Both sides of a microscope get the same coarse focus knob: 6,000 a year. Distances run outward from the hub face that it's screwed to.
- Hubs: 47.3 mm across, M2.5 threads on 11 mm radius at -42, 30 and 102 degrees. The left hub has a 14 mm boss up to 5.5 mm.
- A fixed ring ends at -11.5 mm; the knob should cover the brake in between.
- Inside the right knob, two wheels turn on 12.45 mm radius: 21.7 mm across at 180 degrees, up to 2.8 mm; 20.8 mm across at 240 degrees, 3.5 to 5.5 mm. Their 2.4 mm spindles end at 8.5 mm and need outer bearings.
- Fine knob: 32.5 mm across, back at 16.8 mm, on a 2.5 mm shaft; its drag spring presses on this knob.
- A fine turn lifts the stage 0.2 mm; a scale must divide it into 3 µm or less.
- Turning torque 340 N mm. Wiped with ethanol.

The gears set the diameter. The outermost tooth runs 12.45 + 10.86 = 23.3 mm from the axis; the skirt's inside is 23.7 mm there. With about 2 mm of wall the knob is 52 mm across, and 340 N mm takes 340 / 26 = 13 N at the rim. Sixteen flutes, up to 0.7 mm deep, help the grip.

It is moulded in ABS as a hollow cup. Three long bosses reach back to the hub and carry the screws in the sector that the wheels leave free. Two shorter ones start 5.7 mm out, just past the upper wheel, with 2.56 mm holes for the spindle ends. On the left they stay idle, which is cheaper than a second mould.

A shallow recess in front takes the fine knob's edge. Round it, on the sloping outer face, are 100 marks: 0.2 / 100 = 2 µm each. They need an index mark on the fine knob.

CAD program (CadQuery, mm):

```python
"""Coarse knob. z runs outward, with the hub face at z = 20.5."""

from math import cos, radians, sin
import cadquery as cq

FINE_MODULE = 0.3
SMALL = 12
LARGE = 71
CLUSTER_R, CLUSTER_ANGLES = FINE_MODULE * (SMALL + LARGE) / 2, (240, 180)
HUB_FACE = 20.5
KNOB_FACE = 37
KNOB_D = 52
KNOB_SCREW_R = 11
KNOB_SCREW_ANGLES = (-42, 30, 102)


def polar(r, angle):
    return (r * cos(radians(angle)), r * sin(radians(angle)))


def posts(r, angles, z, shape):
    """Copies of a shape standing at z on a circle about the axis."""
    places = cq.Workplane("XY", origin=(0, 0, z)).pushPoints([polar(r, a) for a in angles])
    return places.eachpoint(lambda loc: shape.moved(loc), True)


def around(shape, angles):
    """Copies of a shape turned about z."""
    return cq.Compound.makeCompound(
        [shape.rotate(cq.Vector(0, 0, 0), cq.Vector(0, 0, 1), a) for a in angles]
    )


def flutes(count, d, foot, top):
    """Round grip grooves from (r, z) to (r, z)."""
    run = cq.Vector(top[0] - foot[0], 0, top[1] - foot[1])
    groove = cq.Solid.makeCylinder(d / 2, run.Length, cq.Vector(foot[0], 0, foot[1]), run)
    return around(groove, [(k + 0.5) * 360 / count for k in range(count)])


def ticks(r, angles, width, depth):
    """Engraved lines on the sloping rim, from r outward."""
    a, b = cq.Vector(r, 0, 35 + (24.5 - r) * 3 / 7), cq.Vector(24.3, 0, 35.1)
    run = b - a
    plane = cq.Plane(origin=(a + b) * 0.5, xDir=run, normal=cq.Vector(-run.z, 0, run.x))
    tick = cq.Workplane(plane).box(run.Length, width, 2 * depth)
    return around(tick.val(), angles)


knob = (
    cq.Workplane("XZ")
    .polyline([
        (KNOB_D / 2, 10), (25.5, 34), (24.5, 35), (17.5, 38),
        (17, 38), (16.8, KNOB_FACE), (1.5, KNOB_FACE), (1.5, 35),
        (17.5, 35), (23.6, 32.5), (23.9, 10),
    ])
    .close()
    .revolve(360, (0, 0, 0), (0, 1, 0))
)

knob = (
    knob
    .union(posts(KNOB_SCREW_R, KNOB_SCREW_ANGLES, HUB_FACE, cq.Solid.makeCone(2.8, 3, 15)))
    .cut(posts(KNOB_SCREW_R, KNOB_SCREW_ANGLES, HUB_FACE, cq.Solid.makeCone(1.55, 1.38, 17)))
    # outer bearings of the clusters
    .union(posts(CLUSTER_R, CLUSTER_ANGLES, HUB_FACE + 5.7, cq.Solid.makeCone(2.2, 2.35, 9.5)))
    .cut(posts(CLUSTER_R, CLUSTER_ANGLES, HUB_FACE + 5.7, cq.Solid.makeCylinder(1.28, 3)))
)

knob = (
    knob
    .cut(flutes(16, 5, (28.6, 13), (27.2, 36)))
    .cut(ticks(22.3, [k * 3.6 for k in range(100) if k % 5], 0.45, 0.15))
    .cut(ticks(21, [k * 3.6 for k in range(0, 100, 5)], 0.45, 0.15))
)

result = knob
```
